At the bow of an underwater vehicle an upright column carries a manipulator arm. Struts tie it to a domed hull on either side; this is the lower one of each pair.
- The column is stainless, 85 mm across. The strut lies level, and its axis passes 23 mm beside the column's. Datum: the strut's nearest point to the column's axis.
- The strut's axis meets the dome's skin 148 mm from the datum, at a slant. The dome gets a round socket to suit the strut, 0.2 mm over its size.
- Both ends are welded.
- The arm's moment gives about 400 N of push or pull.
- The port strut also carries three leads, 7, 4 and 3 mm thick, sealed in with resin.
- Surroundings: 1 MPa, sea water, knocks.
- Quantity: 240 a year, one piece for both sides.

The leads size this tube, not the load. A 20 × 1.2 mm tube has a 17.6 mm bore, which takes the three leads side by side with resin round each. Its section is 71 mm², so 400 N makes less than 6 MPa. That leaves plenty for knocks.

Stainless 316 matches the parts that it is welded to. Stock tube is sawn and notched; nothing else is needed.

The column end gets a saddle cut to 85 mm, set 23 mm off centre, so it lies on the column all round. The dome end stays square. It slides into the socket, which spares a second slanting notch and takes up length errors before welding. The end lies 166 mm from the datum, 18 mm past the dome's skin on the axis, so even the side that enters last is well inside.

For the other side of the vehicle the same strut is turned over.

The part in FreeCAD (millimetres):

```python
"""Lower strut."""

import FreeCAD as App
import Part
from FreeCAD import Vector

TUBE_WALL = 1.2
COLUMN_D = 85
STRUT_D, STRUT_LS = 20, (166, 196)
STRUT_OFFSET = 23  # no more, so that the finished column slides in between the struts from ahead
X = Vector(1, 0, 0)

level = 0

outer = Part.makeCylinder(STRUT_D / 2, STRUT_LS[level])
bore = Part.makeCylinder(STRUT_D / 2 - TUBE_WALL, STRUT_LS[level])
column = Part.makeCylinder(COLUMN_D / 2, 2 * STRUT_D, Vector(-STRUT_D, -STRUT_OFFSET, 0), X)

result = outer.cut(bore).cut(column)
Part.show(result)
```
